- Closes the body behind and below a scanner's slit, so that hands and wiping water stay away from the electronics, and lets cooling air in.
- Datum: robot's axis, floor; y forward.
- Stands on a deck at z = 238, with M4 threads at (±175, 105) and (±80, 180). A roof plate lies above, underside at z = 323.
- Continues the white shell: outer radius 241 at z = 238, 234.5 at z = 275. The side shells end at y = −3, and their lip over the slit is at z = 306.
- Scanner: 60 mm square at (0, 180), 67 tall from the deck, beam at z = 290. It should see as far round as possible.
- Posts to be hidden from the beam, 8 mm thick: (±30, 126), (±172, 31).
- Air for a fan with 1,900 mm² of open area.
- Wiped daily with disinfectant; 1,500 a year.

I make sill and back wall one ABS moulding, 3 mm thick and pulled straight up, so there is no joint between them for water to enter.

The sill's top is at z = 275, 15 mm under the beam. Its outer edge is rounded 14 mm. A 64 × 78 opening lets the scanner rise from the deck; water can still run in round it, so the slit must be wiped with a damp cloth, not a wet one.

The back wall stands at y = 140 behind the scanner. From x = ±42 it runs back toward the shell on both sides. That hides all four posts and leaves about 255° of view. If its ends stopped at a radius of 223.5, they would lie 5 mm inside the side shells' inner face at the beam's height, and a gap of about 7 mm into the body would stand open at each end of the slit, where water can enter. So they follow that inner face at about 1.4 mm, out to a radius of 229.5 at the sill, and run down on to its rounded edge. That leaves less than 3 mm, which running water can still pass, so here too the cloth must be damp, not wet. Draft thins the wall to about 1.5 mm at the top. It stops 1.5 mm under the roof, so the plate never presses on it.

Eight vents, 20 mm wide, are cut down from the wall's top edge to z = 309. They give 8 × 20 × 12.5 = 2,000 mm², as much as the fan, and lie above the side shells' lip, out of plain sight. Being open at the top, they need no side core.

The screws sit at the bottom of four drafted wells, on 3.5 mm floors. The wells are open to the slit, 11.7 mm wide and 33.5 mm deep, and no cloth reaches their floors. So once its screw is tight, each is closed by a plug, pushed in flush with the sill: 8 mm of white silicone cord, 12 mm thick, which the well squeezes by 3 to 5% and disinfectant doesn't harm. A hook draws it out again. The back wall and the wells meet the sill in 1.2 mm radii; the corners at the wells' floors are sharp, to leave room for the screws' heads.

The model, in CadQuery:

```python
"""Slit tray."""

import math
import cadquery as cq

SHELL = 3.5  # wall of the white shells
WALL = 3  # wall of this moulding
SEAM = 0.6  # gap between two shells
COVE = 1.2  # radius in the inside corners of mouldings
JACKET_Z = 238
WAIST_R, WAIST_Z = 214.5, 520
LEAN = 0.4  # degrees by which the jacket narrows above the waist
FLARE_R = 1650
SLIT_Z0 = 275
SLIT_Y = -3
SLIT_HEADROOM = 1.5  # between the slit's back wall and its roof
SLIT_APEX = (42, 140)  # the slit's back wall runs from here to the flank
VENTS_X, VENT_W, VENT_Z = (70, 100, 130, 160), 20, 309  # air inlets in that wall, behind the flanks' lip
TIER_T = 6  # thickness of the roof plate
DECK_Z = 238
ROOF_POST_L = 85
ROOF_Z = DECK_Z + ROOF_POST_L + TIER_T
UNDER_ROOF = ROOF_Z - TIER_T
LUG_T = 3.5
TRAY_WELLS = [(-175, 105), (-80, 180), (80, 180), (175, 105)]
LIDAR_Y = 180
LIDAR_W = 60


def tan(degrees):
    return math.tan(math.radians(degrees))


def edges_at(part, z):
    """The edges that lie level at z."""
    return part.edges().filter(lambda e: all(abs(e.positionAt(t).z - z) < 0.01 for t in (0, 0.5, 1)))


def jacket_radius(z):
    below = max(WAIST_Z - z, 0)
    return WAIST_R + (WAIST_Z - z) * tan(LEAN) + FLARE_R - math.sqrt(FLARE_R**2 - below**2)


def slit_plan(z, inset=0):
    """The outline, at z, of all that lies before the back wall of the lidar's slit."""
    (x, y), reach = SLIT_APEX, 300
    slope = (y - SLIT_Y - 1) / (jacket_radius(SLIT_Z0) - x)
    drop = inset * math.hypot(1, slope)
    half = [(x + (drop - inset) / slope, y + inset), (reach, y + drop - (reach - x) * slope), (reach, reach)]
    outline = half + [(-u, v) for u, v in reversed(half)]
    return cq.Wire.makePolygon([cq.Vector(u, v, z) for u, v in outline], close=True)


def slit_sill(inset=0):
    foot, knee = jacket_radius(JACKET_Z) - inset, jacket_radius(SLIT_Z0) - inset
    bottom, top = JACKET_Z - 5 * bool(inset), SLIT_Z0 - inset
    section = (
        cq.Sketch()
        .polygon([(0, bottom), (foot + bool(inset), bottom), (knee, top), (0, top), (0, bottom)])
        .vertices(">Y and (not <X)")
        .fillet(14 - inset)
        .reset()
    )
    return cq.Workplane("XZ").placeSketch(section).revolve(360, (0, 0, 0), (0, 1, 0))


def slit_wall():
    foot, top = SLIT_Z0 - 2.5, UNDER_ROOF - SLIT_HEADROOM  # the back wall starts inside the sill, under its rounded edge
    ends = [(jacket_radius(z) - SHELL - 1.5, z) for z in (foot - 1, UNDER_ROOF)]  # they follow the side shells' inner face
    block = cq.Solid.extrudeLinear(slit_plan(foot, -2 * WALL), [], cq.Vector(0, 0, top - foot))
    slit = cq.Solid.makeLoft([slit_plan(foot - 1), slit_plan(UNDER_ROOF, -0.8)], True)
    inside = (
        cq.Workplane("XZ")
        .polyline([(0, foot - 1), *ends, (0, UNDER_ROOF)])
        .close()
        .revolve(360, (0, 0, 0), (0, 1, 0))
    )
    vent_h = UNDER_ROOF - VENT_Z
    vents = (
        cq.Sketch()
        .push([(side * x, VENT_Z + vent_h / 2) for x in VENTS_X for side in (-1, 1)])
        .trapezoid(VENT_W - 2 * vent_h * tan(3), vent_h, 93)
        .reset()
    )
    return (
        cq.Workplane(obj=block)
        .cut(cq.Workplane(obj=slit))
        .intersect(inside)
        .cut(cq.Workplane("XZ", origin=(0, SLIT_APEX[1], 0)).placeSketch(vents).extrude(SLIT_APEX[1]))
    )


def at_wells(z, solid):
    """A copy of the solid at each screw well, raised by z."""
    return cq.Workplane(origin=(0, 0, z)).pushPoints(TRAY_WELLS).eachpoint(lambda loc: solid.moved(loc), True)


def make_slit_tray():
    back = cq.Solid.makeLoft([slit_plan(DECK_Z - 1, -WALL - 0.8), slit_plan(UNDER_ROOF, 0.8 - WALL)], True)
    seam = cq.Plane(origin=(0, SLIT_Y + SEAM, DECK_Z), xDir=(1, 0, 0), normal=(0, 1, -tan(1)))
    tray = (
        slit_sill()
        .cut(slit_sill(WALL))
        .union(slit_wall())
        .intersect(cq.Workplane(obj=back))
        .intersect(cq.Workplane(seam).rect(800, 800).extrude(400))
    )
    tray = (
        edges_at(tray, SLIT_Z0)
        .filter(lambda e: math.degrees(e.tangentAt(0).getAngle(e.tangentAt(1))) < 0.1 and e.Length() > 2 * WALL)
        .fillet(COVE)
    )

    # screw wells, closed by plugs of 12 mm silicone cord
    tray = tray.union(at_wells(DECK_Z, cq.Solid.makeCone(7.5, 8.2, SLIT_Z0 - DECK_Z - 1)))
    tray = edges_at(tray, SLIT_Z0 - WALL).filter(lambda e: e.IsClosed()).fillet(COVE)
    tray = tray.cut(at_wells(DECK_Z + LUG_T, cq.Solid.makeCone(5.2, 5.9, SLIT_Z0 - DECK_Z)))
    tray = tray.cut(at_wells(DECK_Z + LUG_T - 5, cq.Solid.makeCylinder(2.25, 10)))

    lidar = (
        cq.Workplane(origin=(0, LIDAR_Y + 7, SLIT_Z0 - 10))
        .rect(LIDAR_W + 4, LIDAR_W + 18)
        .extrude(11)
        .edges("|Z")
        .fillet(2)
    )
    return tray.cut(lidar)


result = make_slit_tray()
```
